Four guards a year are wanted for the shins of a running robot, to cover the cables there and take knocks and falls. One shape should serve both legs, which are mirror images. Measure from the knee axis. The shank is a plate 38 mm thick whose front edge runs straight down, 71.5 mm ahead of the knee, between two round drums of 65.5 mm radius centred 100 and 226 mm below it. M4 threads in that edge are 130 and 196 mm below the knee. A 6 mm cable comes in from the leg's inner side, about 45 mm below the knee and 64 mm ahead of it. Flat cables of 3 × 8 mm leave sideways 82 and 244 mm below it, each on one side only. The guard has to come off with the cables in place.

At four a year a mould is out of the question, so the guard is sintered in PA12. That material is tough enough for knocks, and printing allows a closed bow with posts inside.

It is a channel 46 mm wide with 2 mm walls, 378 mm long. Its front bows to 104 mm ahead of the knee, which leaves about 30 mm in front of the shank for the cables. The rear edge follows the shank's own outline.

Two 12 mm posts carry the screws straight to the shank. Each head sits deep in its post on 4 mm of nylon, so a blow on the front doesn't meet a screw. The posts' cylinders are 64 mm long and reach 32 mm ahead of the shank, so both posts join the front wall fully. At the lower one the wall's inside is up to 30.35 mm ahead: with 60 mm cylinders, which reach only 30 mm, about 60% of that post's end would stand off the wall by up to 0.35 mm.

A notch open to the rear lets the guard lift off the main cable. Openings 14 mm high for the flat cables are cut in both sides, so the same piece fits left and right.

CAD program (build123d, mm):

```python
"""Shin guard."""

import math
from functools import cache
from build123d import *

SHANK = 410
CLEAR = {2.5: 2.9, 3: 3.4, 4: 4.5, 5: 5.5, 6: 6.6, 8: 9}
CAP_HEAD = {2.5: 4.5, 3: 5.5, 4: 7, 5: 8.5, 6: 10, 8: 13}  # ISO 4762
KNEE_CRANK, KNEE_PHASE = 45, 25  # a pin in the shank's top: its distance from the knee axis, and its angle forward of straight up
CALF_R = 65.5
CALF = {"upper": (-6, -100), "lower": (-6, -226)}
GUARD_BOLTS, GUARD_W, GUARD_FRONT = (-130, -196), 46, ((-61, 9), (-104, -185), (-56, -369))
CUT = Mode.SUBTRACT


def polar(r, angle):
    return r * math.cos(math.radians(angle)), r * math.sin(math.radians(angle))


def broken(points):
    """The corners of a half section; a third number chamfers that corner."""
    out = []
    for before, p, after in zip([points[-1], *points], points, [*points[1:], points[0]]):
        if len(p) == 2:
            out.append(p)
        else:
            out += [tuple(p[i] + (q[i] - p[i]) * p[2] / math.dist(p[:2], q[:2]) for i in (0, 1)) for q in (before, after)]
    return out


def half_section(points):
    """The sketch of a turned piece, from its corners (radius, z)."""
    return Face(Wire.make_polygon([(r, 0, z) for r, z in broken(points)]))


def outline(*circles, z=0, inset=0):
    """Arcs (x, y, radius) joined anticlockwise by their tangents; a negative radius is hollow."""
    circles = [(x, y, r - inset) for x, y, r in circles]
    pairs = list(zip(circles, circles[1:] + circles[:1]))
    normals = [math.atan2(b[1] - a[1], b[0] - a[0]) - math.acos((a[2] - b[2]) / math.dist(a[:2], b[:2])) for a, b in pairs]
    on = lambda c, t: (c[0] + c[2] * math.cos(t), c[1] + c[2] * math.sin(t), z)
    edges = []
    for (a, b), came, goes in zip(pairs, normals[-1:] + normals, normals):
        sweep = (goes - came) % math.tau if a[2] > 0 else -((came - goes) % math.tau)
        edges += [Edge.make_three_point_arc(on(a, came), on(a, came + sweep / 2), on(a, goes)), Edge.make_line(on(a, goes), on(b, goes))]
    return Face(Wire(edges))


def rounded_box(x0, x1, y0, y1, r):
    return (x0 + r, y0 + r, r), (x1 - r, y0 + r, r), (x1 - r, y1 - r, r), (x0 + r, y1 - r, r)


def slab(circles, z0, z1, mode=Mode.ADD, on=Plane.XY):
    """Extrudes an outline from z0 to z1."""
    extrude(on * outline(*circles, z=z0), z1 - z0, dir=on.z_dir, mode=mode)


def sink(at, points):
    """Cuts a round hollow, given by its side from the mouth down, at each place."""
    tool = Solid.revolve(half_section([(0, points[0][1]), *points, (0, points[-1][1])]), 360, Axis.Z)
    with Locations(*at):
        add(tool, mode=CUT)


def counterbored(at, m, head, depth):
    sink(at, [(CAP_HEAD[m] / 2 + 0.3, 0), (CAP_HEAD[m] / 2 + 0.3, -head), (CLEAR[m] / 2, -head), (CLEAR[m] / 2, -depth)])


def facing(at, way):
    """A place whose z points along way."""
    return Location(Plane(at, z_dir=way))


KNEE_PIN_AT = polar(KNEE_CRANK, 90 + KNEE_PHASE)
SHANK_OUTLINE = [(*KNEE_PIN_AT, 13), (*CALF["upper"], CALF_R), (*CALF["lower"], CALF_R), (0, -SHANK, 12.5), (90, -350, -80), (*CALF["lower"], CALF_R), (98, -163, -45), (*CALF["upper"], CALF_R), (0, 0, 22)]
SHANK_FRONT = CALF["upper"][0] - CALF_R
GUARD_GATES = CALF["upper"][1] + 18, CALF["lower"][1] - 18


@cache
def make_shin_guard():
    """A bowed black channel; the cable runs down inside it. z = 0 is its middle."""
    def side(inset):
        (x0, y0), (x1, y1), (x2, y2) = GUARD_FRONT
        bow = Edge.make_three_point_arc((x0 + inset, y0 - inset), (x1 + inset, y1), (x2 + inset, y2 + inset))
        back = Wire.make_polygon([bow @ 1, (-20 + inset, y2 + inset), (-20 + inset, -45), (-48 + 2 * inset, -12), (-48 + 2 * inset, y0 - inset), bow @ 0], close=False)
        return Face(Wire([bow, *back.edges()]))
    with BuildPart() as room:
        extrude(side(2), GUARD_W / 2 - 2, both=True)
        fillet(room.edges().filter_by(GeomType.CIRCLE), 7)
        with Locations(*[facing((SHANK_FRONT, y, 0), (-1, 0, 0)) for y in GUARD_BOLTS]):
            Cylinder(6, 64, mode=CUT)  # the screws' posts; half the length lies ahead of the shank, and must reach the front wall
    with BuildPart() as guard:
        extrude(side(0), GUARD_W / 2, both=True)
        fillet(guard.edges().filter_by(GeomType.CIRCLE), 9)
        add(room.part, mode=CUT)
        slab(SHANK_OUTLINE, -GUARD_W, GUARD_W, CUT)
        counterbored([facing((SHANK_FRONT - 40, y, 0), (-1, 0, 0)) for y in GUARD_BOLTS], 4, 36, 41)
        slab([(-64, -42, 7), (-69, -60, 6), (-55, -64, 2), (-45, -37, 2)], -GUARD_W, GUARD_W, CUT)  # a notch for the cable, so that the guard comes off it
        for y in GUARD_GATES:  # and for the two drives' cables
            for k in (1, -1):
                slab(rounded_box(-86, -55, y - 7, y + 7, 3), *sorted((k * (GUARD_W / 2 - 4), k * GUARD_W)), CUT)
    return guard.part


result = make_shin_guard()
```
